Link between the piston and the two jaws of a gripper. Datum: middle of its lower tip, jaws shut; y along the jaw travel, z up.
- Moves 11.9 mm down to push both jaws out by 10 mm, and back up to pull them in. Pull up to 1,300 N, shared by the jaws.
- Jaws: each has an oblique T-recess, 40° from z, its back passing y = ±14 at z = 0. The recess is 10.5 wide and 3.5 deep; the lips in front are 3.5 thick and leave 5.5 between them.
- Housing: the part enters from below through a slot 14 wide. Pocket 44.5 long, ceiling at z = 9.5. Above it a Ø12 bore, hard-anodised, z = 9.9 to 30.5, with an O-ring; it is the only guide for the piston.
- Piston: sits on the upper end at z = 49.5, in a socket Ø11.97 and 6.5 deep with an O-ring, held by an M6 x 30 screw that reaches 25 mm into the part. A spring below pushes the piston up; it is pressed by 20 mm as the piston is seated.
- Greased; 1,500 a year.

Every newton of grip passes through this part while it slides, so it is one piece of 16MnCr5: milled from flat bar on both sides, its rod turned, then case hardened and ground on rod and wings.

The wings are 10 mm wide and 3.38 mm thick, which leaves 0.12 mm in the recess. Each stands on a 4 mm web with 0.5 mm root radii. The worst pull, 650 N along the axis, is about 1,010 N square to a wing (650 / sin 40°, with no help from friction). Over some 30 mm² of loaded web that is 34 MPa.

The body between the wings is 13.5 mm wide, and the part is 42 mm long over the wings, so it passes the slot and fits the pocket.

The rod is 11.94 mm in diameter, with a rounded relief at its root for the grinding wheel and a slim lead at the top that spares the seals. The M6 thread is 27 mm deep, so a long screw can catch early and draw the piston down.

The part in build123d (millimetres):

```python
"""Wedge hook. Wedge hook with its rod; origin in the middle of the tip."""

from math import cos, radians, sin, tan
from typing import NamedTuple
from build123d import *

class Tapped(NamedTuple):
    """A tapped hole: thread, pitch, thread depth, tap drill and its depth, chamfer beyond the thread."""
    d: float
    pitch: float
    depth: float
    core: float
    core_depth: float
    lead: float = 0.2


def pair(u, v):
    return [(-u, v), (u, v)]


WEDGE_ANGLE = 40                # from the piston's axis
DRILL_POINT = 140
ROD_BORE = 12                                           # H7
SEAL_LEAD_ANGLE = 30
HOOK_Y = 14
HOOK_T, HOOK_LIP_T, HOOK_PLAY = 3.5, 3.5, 0.12
WING_W, WEB_W, WEB_ROOT_R = 10, 4, 0.5
GABLE_W, GABLE_GAP = 13.5, 0.4
WEDGE_L, WEDGE_H = 42, 9
ROD_PLAY, ROD_L, ROD_LEAD = 0.06, 40.5, 1.2             # the hard coat takes up 0.03 of the play
ROD_RELIEF_D, ROD_RELIEF_R = 11.2, 1                    # grinding relief
ROD_THREAD = Tapped(6, 1, 27, 5, 30)                    # the piston screw is five turns in before the spring bears
ROD_D = ROD_BORE - ROD_PLAY
UP = (0, 0, 1)
LEFT = (-1, 0, 0)


class Drilling(BasePartObject):
    """A stepped hole into each location: steps are (diameter, depth), with a chamfered mouth and the drill's point or a flat floor."""

    def __init__(self, *steps, lead=0.0, pointed=True, lead_angle=45, point=DRILL_POINT):
        r, top = steps[0][0] / 2, lead / tan(radians(lead_angle))
        outline = [(0, 0), (r + lead, 0)] if lead else [(0, 0)]
        for d, depth in steps:
            outline += [(d / 2, -top), (d / 2, -depth)]
            top = depth
        outline.append((0, -top - pointed * steps[-1][0] / 2 / tan(radians(point / 2))))
        section = Face(Wire.make_polygon([(r, 0, z) for r, z in outline]))
        super().__init__(Solid.revolve(section, 360, Axis.Z), mode=Mode.SUBTRACT)


def tapped(hole, pointed=True):
    steps = [(hole.d, hole.depth)] + [(hole.core, hole.core_depth)] * (hole.core_depth > hole.depth)
    Drilling(*steps, lead=hole.lead, pointed=pointed)


def on_face(outward, points):
    """Locations at points of a face, their z along its outward direction."""
    return Locations(*[Plane(origin=p, z_dir=outward).location for p in points])


def at_height(z, outward, points):
    return on_face(outward, [(x, y, z) for x, y in points])


def mirrored(half):
    """A symmetric outline from its right half."""
    return half + [(-u, v) for u, v in reversed(half)]


def hook_plane(z):
    """Square to the slope of the rear wing, on its back at the wedge's tip: local y points inward, local z up the slope."""
    return Plane(origin=(0, HOOK_Y, z), x_dir=LEFT, z_dir=(0, sin(radians(WEDGE_ANGLE)), cos(radians(WEDGE_ANGLE))))


def hook_y(inward, above):
    """Where a face that lies inward of the wing's back crosses the level above the wedge's tip."""
    return HOOK_Y + above * tan(radians(WEDGE_ANGLE)) - inward / cos(radians(WEDGE_ANGLE))


def wedge_outline(inward):
    """The wedge from the side, (y, z), out to a slope that lies inward of the wings' backs."""
    top = hook_y(inward, WEDGE_H)
    trim = max(top - WEDGE_L / 2, 0) / tan(radians(WEDGE_ANGLE))
    return mirrored([(hook_y(inward, 0), 0)] + ([(WEDGE_L / 2, WEDGE_H - trim), (WEDGE_L / 2, WEDGE_H)] if trim else [(top, WEDGE_H)]))


WING_BACK, WING_SHOULDER, GABLE_FACE = HOOK_PLAY / 2, HOOK_T - HOOK_PLAY / 2, HOOK_T + HOOK_LIP_T + GABLE_GAP

flare = ROD_RELIEF_D / 2 + ROD_RELIEF_R
with BuildPart() as wedge:
    # wings and the gable between them
    with BuildSketch(Plane.YZ):
        Polygon(*wedge_outline(WING_BACK), align=None)
    extrude(amount=WING_W / 2, both=True)
    with BuildSketch(Plane.YZ):
        Polygon(*wedge_outline(GABLE_FACE), align=None)
    extrude(amount=GABLE_W / 2, both=True)
    # grooves for the jaws' lips, which leave a web under each wing
    with BuildSketch(hook_plane(0)):
        with Locations(*pair((WEB_W + GABLE_W) / 2, (WING_SHOULDER + GABLE_FACE) / 2)):
            RectangleRounded(GABLE_W, GABLE_FACE - WING_SHOULDER, WEB_ROOT_R)
    grooves = extrude(amount=WEDGE_L / 2, both=True, mode=Mode.SUBTRACT)
    mirror(grooves, about=Plane.XZ, mode=Mode.SUBTRACT)
    # rod with a round grinding relief at its root and a lead-in for the seals
    with BuildSketch(Plane.XZ):
        with Locations((0, WEDGE_H)):
            Polygon((0, 0), (flare, 0), (flare, ROD_RELIEF_R), (ROD_D / 2, ROD_RELIEF_R), (ROD_D / 2, ROD_L - ROD_LEAD),
                    (ROD_D / 2 - ROD_LEAD * tan(radians(SEAL_LEAD_ANGLE)), ROD_L), (0, ROD_L), align=None)
        with Locations((flare, WEDGE_H + ROD_RELIEF_R)):
            Circle(ROD_RELIEF_R, mode=Mode.SUBTRACT)
    revolve(axis=Axis.Z)
    with at_height(WEDGE_H + ROD_L, UP, [(0, 0)]):
        tapped(ROD_THREAD)

result = wedge.part
```
